A toy's plug-in battery needs a housing for one lithium cell, 14.2 mm across and 52 mm long, with a metal strip and a 0.5 mm wire up its sides. Measured from the face of the lid that closes it, with the cell upright on the axis, the cell starts at 6.6 mm and its connections end at 60.6 mm. Two 2 mm terminals, at 3.5 mm to each side and 4.4 mm off centre, must come through there and reach 63.3 mm, where springs press on each with 1.6 N. The hull's well is 22.6 mm square for 14.3 mm, with corner radii of 9.8 mm on the terminals' side and 6.8 mm opposite, then 19.2 mm round to 63.9 mm. Its sides lean in by 0.6 degrees, so these are the sizes at the foot of each step, and the round part is 18.2 mm across at its top. A charging socket on the lid, 3.5 mm wide and 4.5 mm high, faces sideways 2.6 mm off centre, away from the terminals. Children drop it; 100,000 a year.

I follow the well with 0.3 mm all round: a 22 mm square collar, 14 mm high, then an 18.6 mm barrel up to 62.1 mm. The collar repeats the well's unequal corners, so the battery goes in only one way and its polarity can't be swapped.

The piece is a deep cup in ABS, moulded over a long core. Walls are 1.2 mm with 0.6 degrees of draft, as more draft would cost room at the top. There the bore is still 15.2 mm, which leaves about 0.5 mm beside the cell for strip and wire.

The closed end is 1.5 mm thick. Its two holes are slightly under 2 mm, so knurled terminals can be pressed in from inside until their heads meet the end. The knurl then holds them against the springs.

The open rim is flat and 1.2 mm wide, enough to weld the lid on ultrasonically; a child can't then reach the cell. A notch in the rim clears the charging socket, and the mould's core forms it.

The model, in build123d:

```python
"""Battery case."""

import math
from build123d import *

DRAFT = 1
FINE_DRAFT = 0.6  # on the walls, inside and out
KNURLED = 0.025
SLIP = 0.1
LID_L = 38
COLLAR = [(-1.5, -1.5, 9.5), (1.5, -1.5, 9.5), (4.5, 4.5, 6.5), (-4.5, 4.5, 6.5)]  # unequal corners key it
COLLAR_H = 14
BARREL_D = 18.6
CASE_WALL = 1.2
CASE_TOP = 1.5
CELL_L = 52
CELL_Z = 6.6
CELL_BUTTON = (5.5, 0.8)
TAB_T = 0.2
TERMINAL_X = 3.5
TERMINAL_V = -4.4
TERMINAL_D = 2
TERMINAL_HEAD_H = 0.6
SPACER_T = 2
SPACER_Z = CELL_Z + CELL_L - CELL_BUTTON[1]
CASE_H = SPACER_Z + SPACER_T + TAB_T + TERMINAL_HEAD_H + CASE_TOP
ZH = dict(size=(4.5, 3.5, 4.5), pitch=1.5, pin=0.5, hole=0.7)  # JST ZH, 1 A: the socket for the USB lead, whose plug holds the charger
CHARGE_X = 6.4
CHARGE_V = 2.6


def rect(x0, y0, x1, y1, r=0):
    """A rectangle's outline; with r, rounded."""
    corners = [(x0 + r, y0 + r), (x1 - r, y0 + r), (x1 - r, y1 - r), (x0 + r, y1 - r)]
    return [(*c, r) for c in corners] if r else corners


def grown(outline, by):
    """An anticlockwise outline of corners or wheels, moved outward."""
    if len(outline[0]) == 3:
        return [(x, y, r + by) for x, y, r in outline]
    out = []
    for a, b, c in zip(outline[-1:] + outline, outline, outline[1:] + outline[:1]):
        p, q = (Vector(n[1] - m[1], m[0] - n[0]).normalized() for m, n in ((a, b), (b, c)))
        out.append(tuple(Vector(b) + (p + q) * (by / (1 + p.dot(q))))[:2])
    return out


def wraps(wheels):
    """For a band round these wheels: the angles at which it meets and leaves each."""
    leave = [math.atan2(b[1] - a[1], b[0] - a[0]) - math.acos((a[2] - b[2]) / math.dist(a[:2], b[:2])) for a, b in zip(wheels, wheels[1:] + wheels[:1])]
    return [(m, m + math.copysign((n - m) * math.copysign(1, w[2]) % math.tau, w[2])) for w, m, n in zip(wheels, leave[-1:] + leave, leave)]


def loop(outline, z=0):
    if len(outline[0]) == 2:
        return Wire.make_polygon([(*p, z) for p in outline])
    arcs = [[(x + r * math.cos(t), y + r * math.sin(t), z) for t in (m, (m + n) / 2, n)] for (x, y, r), (m, n) in zip(outline, wraps(outline))]
    return Wire([e for a, b in zip(arcs, arcs[1:] + arcs[:1]) for e in (Edge.make_three_point_arc(*a), Edge.make_line(a[2], b[0]))])


def lofted(sections):
    """A loft with flat faces through sections of as many corners each."""
    rings = [[Vector(p) for p in section] for section in sections]
    panels = [rings[0], rings[-1]]
    for low, high in zip(rings, rings[1:]):
        for a, b, c, d in zip(low, low[1:] + low[:1], high[1:] + high[:1], high):
            panels += [[a, b, c, d]] if abs((b - a).cross(c - a).normalized().dot(d - a)) < 1e-8 else [[a, b, c], [a, c, d]]
    return Solid(Shell([Face(Wire.make_polygon(panel)) for panel in panels]))


def prism(outline, z0, z1, draft=DRAFT):
    """A drafted extrusion: true at z0, narrowing toward z1."""
    ends = (outline, z0), (grown(outline, -abs(z1 - z0) * math.tan(math.radians(draft))), z1)
    if len(outline[0]) == 3:
        return Solid.make_loft([loop(*end) for end in ends], ruled=True)
    return lofted([[(*p, z) for p in corners] for corners, z in ends])


def peg(at, d, z0, z1, draft=DRAFT):
    """A drafted boss or a core pin: d at z0, narrowing toward z1."""
    plane, length = Plane((*at, z0), x_dir=(1, 0, 0), z_dir=(0, 0, z1 - z0)), abs(z1 - z0)
    if not draft:
        return Solid.make_cylinder(d / 2, length, plane)
    return Solid.make_cone(d / 2, d / 2 - length * math.tan(math.radians(draft)), length, plane)


def hole(at, d, z0, z1):
    return peg(at, d, z0, z1, 0)


def both(points):
    """(x, ...) on the left and on the right."""
    return [(s * p[0], *p[1:]) for p in points for s in (1, -1)]


def terminals():
    return both([(TERMINAL_X, TERMINAL_V)])


def charge_socket_room(floor, mouth, draft):
    half = (ZH["size"][1] + SLIP) / 2
    return prism(rect(CHARGE_X, CHARGE_V - half, LID_L / 2, CHARGE_V + half), floor, mouth, -draft)


def charge_notch():
    return charge_socket_room(ZH["size"][0] + SLIP, 0, 3)


with BuildPart() as case:
    add([prism(COLLAR, 0, COLLAR_H, FINE_DRAFT), peg((0, 0), BARREL_D, COLLAR_H - 1, CASE_H, FINE_DRAFT)])
    fillet(case.edges().sort_by(Axis.Z)[-1], 1.2)
    add([prism(grown(COLLAR, -CASE_WALL), 0, COLLAR_H - CASE_WALL, FINE_DRAFT), peg((0, 0), BARREL_D - 2 * CASE_WALL, COLLAR_H - 2, CASE_H - CASE_TOP, FINE_DRAFT)], mode=Mode.SUBTRACT)
    add([hole(at, TERMINAL_D - KNURLED, COLLAR_H, CASE_H) for at in terminals()], mode=Mode.SUBTRACT)
    add(charge_notch(), mode=Mode.SUBTRACT)

result = case.part
```
